Closes a toy robot's arm gearbox on the gear side. Coordinates: x across from the robot's middle, y rearward, z up from the chassis underside. It meets the housing at x = 4.

- Screws, 2.2 mm, enter from the housing at (y, z) = (−7.6, 11.1) and (−29, 44.7), reaching x = 9.
- Spindles, 2 mm, at (−22.9, 18.1) and (−14.9, 26.6), end at x = 24.1; gears stop at 22. Gears are 19 across, from x = 6.1.
- Arm shaft, 5 mm, at (−30, 30). Its gear is 20.8 across; the hub ends at x = 23.
- Motor front boss: 6.15 × 1.7, at (−14.9, 37.7), from x = 4.
- The arm's fork, 13.2 deep, swings at x = 25.4 to 29.8, and stops 70° above and 25° below level.
- Chassis seats: z = 6.5, 1.7 holes at x = 28, y = −9.5 and −41.
- Wall of the robot's top cover, beside this part: x = 32.

The lower spindle pushes with 43 N when the arm is forced. We make 30,000 yearly.

With 43 N on it, the lower spindle needs its support close to the wall. Its seat is a boss only 1.5 mm high, and the hole runs on into the wall and leaves a 0.7 mm skin. The spindle enters by 2.1 mm, of which the chamfers of hole and spindle leave 1.6 mm to bear. The pressure is 43 / (2 × 1.6) = 13 MPa, which ABS carries.

The shaft turns in a 5.2 mm bore. The boss round it ends at x = 23.1 and sets the gear's end play.

The upper screw boss stands close to the shaft's gear and is trimmed on that side. Both screw bosses are cored from outside down to x = 10.8, which thins them over most of their length. Where they join the outer walls, up to 2.9 mm of plastic still remains beside the cores. From x = 10.8 to the seam up to 3.9 mm remains between screw hole and outside. The walls are 1.5 mm, and sink marks may show at both places. A collar locates the motor's front boss and is open where the first gear passes.

The cover is moulded with 1.5 mm walls and parts at the seam. Two feet and two lugs for the fork stand on its outer face, and a slide forms the soles and the foot holes.

The model, in CadQuery:

```python
"""Lift cover. Here x runs rearward, y up and z across the robot: the brief's y, z and x."""

from math import cos, radians, sin, tan
import cadquery as cq


def polar(start, length, angle):
    return start[0] + length * cos(radians(angle)), start[1] + length * sin(radians(angle))


WALL, RIB, DRAFT = 1.5, 1.3, 0.6
LEAD = 0.3                                   # lead-in of bores and pins
SCREW_L = 6.5
PILOT = 1.7
CLEAR = 2.4
BOSS = 4.6
NOSE_D = 6.15
MODULE = 0.5
Z_PINION = 8
Z_STEP, Z_STEP_SMALL = 36, 10                # two-step gears of the arm
COARSE, Z_OUTPUT = 0.8, 24                   # module and wheel of the arm's last stages
SHIFT, CLOSE_UP = {Z_PINION: 0.3, Z_STEP_SMALL: 0.4}, 0.05   # small pinions mesh a little closer, as their bores' play opens them


def centres(a, b, module=MODULE):
    """Between a gear of a teeth and a larger one; b = 0 gives a rack's pitch line."""
    return module * ((a + b) / 2 + SHIFT.get(a, 0)) - (CLOSE_UP if a in SHIFT else 0)


FOOT_T = 2.1
FOOT_L = 6.3
FOOT_SCREW = 3
END_PLAY = 0.1
SEAT_Z = 6.5
BAY_Y = -2.4
GEAR_Z = (2.1, 4.7, 7.1, 9.5)
STACK_END = 17.9
FINAL_FACE = 5
SPINDLE_D = 2
SPINDLE_L = 24
SPRING_FITTED = 6.5
SPRING_SEAT, GEAR_STOP = GEAR_Z[1] - SPRING_FITTED, STACK_END + END_PLAY   # what is on a spindle lies between these faces
SPINDLE_END = (SPINDLE_L - GEAR_STOP + SPRING_SEAT) / 2
SPINDLE_START = SPRING_SEAT - SPINDLE_END
PIVOT = (-30, 30)
LIFT_B = polar(PIVOT, centres(Z_STEP_SMALL, Z_OUTPUT, COARSE), -59)
LIFT_A = polar(LIFT_B, centres(Z_STEP_SMALL, Z_STEP), 47)
LIFT_MOTOR = polar(LIFT_A, centres(Z_PINION, Z_STEP), 90)
LIFT_HALF, LIFT_FACE, LIFT_BACK, LIFT_TOP = 25, 4, BAY_Y - 0.6, 49.5
LIFT_SCREWS = [(LIFT_BACK - 4.6, 11.1), (PIVOT[0] + 1, 44.7)]
LIFT_FEET, TOE_Y, TOE_T = (LIFT_BACK - 6.5, -41), -47.5, 2.6   # the feet lie clear of the shaft and the stops, for the driver
LIFT_SHAFT_D = 5
OUTPUT_X = LIFT_FACE + STACK_END - FINAL_FACE
OUTPUT_HUB = (OUTPUT_X - 5, LIFT_HALF - WALL - 0.5)
RAISED, LIFT_RANGE = 70, 95
STOP_AT, STOP_L, STOP_H = (9, 11.4), 7.4, 4    # lugs that the fork meets: along the arm, square to it, out from the housing
FORK_Z = 6.6


def outline(*corners):
    """A polygon; a third number rounds that corner."""
    points = [c[:2] for c in corners]
    sketch = cq.Sketch().polygon(points + points[:1])
    for x, y, radius in (c for c in corners if len(c) == 3):
        sketch = sketch.vertices(cq.selectors.NearestToPointSelector((x, y, 0))).fillet(radius).reset()
    return sketch


def oblong(x0, x1, y0, y1):
    return cq.Sketch().push([((x0 + x1) / 2, (y0 + y1) / 2)]).rect(abs(x1 - x0), abs(y1 - y0)).reset()


def disc(x, y, d):
    return cq.Sketch().push([(x, y)]).circle(d / 2).reset()


def inset(sketch, by):
    return sketch.wires().offset(-by, mode="i").reset()


def prism(sketch, z0, z1, draft=DRAFT, edge=0):
    """A sketch drawn from z0 to z1, narrowing by the draft as it goes; edge rounds the far end."""
    part = cq.Workplane("XY").placeSketch(sketch).extrude(abs(z1 - z0), taper=draft)
    if edge:
        part = part.faces(">Z").edges().fillet(edge)
    if z1 < z0:
        part = part.mirror("XY")
    return part.translate((0, 0, z0))


def bore(x, y, d, z0, z1, lead=LEAD, draft=0):
    """A hole from its chamfered mouth at z0 to z1; with draft, d is its size halfway down."""
    taper = (z1 - z0) / 2 * tan(radians(draft))
    return (
        cq.Workplane("XZ", origin=(x, y, 0))
        .polyline([(0, z0), (d / 2 + taper + lead, z0), (d / 2 + taper, z0 + lead), (d / 2 - taper, z1), (0, z1)])
        .close()
        .revolve(360, (0, 0, 0), (0, 1, 0))
    )


def pitch_radius(z, module=MODULE):
    return module * z / 2


def tip_radius(z, module=MODULE):
    shift = SHIFT.get(z, 0)
    return pitch_radius(z, module) + module * (1 + shift - (0.15 if shift else 0))


def foot_plan(x, root, tip, half):
    toe = min(3.9, half - 0.8)
    return outline((x - half, root), (x + half, root), (x + toe, tip, toe + 0.2), (x - toe, tip, toe + 0.2))


def foot(x, face, half, level=0):
    """A rounded foot with its screw hole, standing out from a face along z."""
    root, tip = face - 0.5, face + FOOT_L
    top = level + FOOT_T + (FOOT_SCREW + 0.5) * tan(radians(DRAFT))
    hole = cq.Workplane("XZ", origin=(x, level, face + FOOT_SCREW)).circle(CLEAR / 2).extrude(5, both=True)
    return (
        cq.Workplane("XZ", origin=(0, level, 0))
        .placeSketch(foot_plan(x, root, tip, half))
        .extrude(-FOOT_T - 0.1)
        .faces(">Y").edges("not <Z").chamfer(0.6)
        .intersect(prism(oblong(x - 10, x + 10, level - 5, top), root, tip + 1))
        .cut(hole)
    )


def lift_outline():
    y, z = PIVOT
    return outline((LIFT_BACK, SEAT_Z, 4.4), (LIFT_BACK, LIFT_TOP, 4.4), (y - 1.5, LIFT_TOP, 5), (y - 16.9, z + 1.6, 13.4), (y - 2.6, SEAT_Z, 9))


def lift_shell():
    """One half of the lift segment, with its toe, feet, stops and the bearing of the lift shaft."""
    end, floor = LIFT_HALF, LIFT_HALF - WALL
    toe = SEAT_Z + TOE_T
    toe_plan = outline((TOE_Y, SEAT_Z), (PIVOT[0] + 5, SEAT_Z), (PIVOT[0] + 5, toe), (TOE_Y + 4, toe), (TOE_Y, toe - 0.9))
    shell = (
        prism(lift_outline(), LIFT_FACE, end, edge=2)
        .union(prism(toe_plan, LIFT_FACE, end))
        .cut(prism(inset(lift_outline(), WALL), LIFT_FACE, floor, edge=0.8))
    )
    for y in LIFT_FEET:
        shell = shell.union(foot(y, end, 4.6, SEAT_Z))
        shell = shell.union(prism(oblong(y - 4.6, y + 4.6, SEAT_Z, SEAT_Z + 1.6), end - 0.4, end - 2.6, 0))
    for x in (LIFT_FEET[0] - 3.8, LIFT_FEET[0] + 2.5):   # gussets
        shell = shell.union(
            cq.Workplane("YZ", origin=(x, 0, 0))
            .polyline([(SEAT_Z + 1.5, end - 0.5), (SEAT_Z + 7, end - 0.5), (SEAT_Z + 1.5, end + 4)])
            .close()
            .extrude(RIB)
        )
    for turn, side in ((180 - RAISED, -1), (180 - RAISED + LIFT_RANGE, 1)):   # stops of the fork
        stop = prism(oblong(*STOP_AT, side * FORK_Z, side * (FORK_Z + STOP_L)), end - 0.5, end + STOP_H)
        shell = shell.union(stop.rotate((0, 0, 0), (0, 0, 1), turn).translate((*PIVOT, 0)))
    top = OUTPUT_HUB[1] + END_PLAY
    return shell.union(prism(disc(*PIVOT, LIFT_SHAFT_D + 3.2), floor, top)).cut(bore(*PIVOT, LIFT_SHAFT_D + 0.2, top, end))


LIFT_SPINDLE_X = LIFT_FACE + SPINDLE_START


def make_lift_cover():
    floor = LIFT_HALF - WALL
    part = lift_shell()
    for spot in LIFT_SCREWS:
        boss = (
            prism(disc(*spot, BOSS + 2.6), floor, LIFT_FACE)
            .intersect(prism(inset(lift_outline(), WALL / 2), LIFT_FACE, floor))
            .cut(prism(disc(*PIVOT, 2 * tip_radius(Z_OUTPUT, COARSE) + 2), LIFT_FACE, floor))
        )
        part = part.union(boss).cut(bore(*spot, PILOT, LIFT_FACE, LIFT_FACE + SCREW_L - 1, draft=DRAFT))
    for spot in LIFT_SCREWS:   # hollow the screw bosses from outside
        part = part.cut(prism(disc(*spot, 4.1), LIFT_HALF + STOP_H, LIFT_FACE + SCREW_L - 1 + RIB))
    for spot in (LIFT_A, LIFT_B):
        part = part.union(prism(disc(*spot, 4.1), floor, LIFT_FACE + GEAR_STOP))
        part = part.cut(bore(*spot, SPINDLE_D + 0.05, LIFT_FACE + GEAR_STOP, LIFT_SPINDLE_X + SPINDLE_L + 0.2))
    # collar round the motor's front boss, open toward the gears
    collar = (
        prism(disc(*LIFT_MOTOR, NOSE_D + 3.2), floor, LIFT_FACE + 0.05)
        .cut(prism(disc(*LIFT_MOTOR, NOSE_D + 0.1), LIFT_FACE, floor))
        .cut(prism(disc(*LIFT_A, 2 * tip_radius(Z_STEP) + 1.2), LIFT_FACE, floor))
    )
    return part.union(collar)


result = make_lift_cover()
```
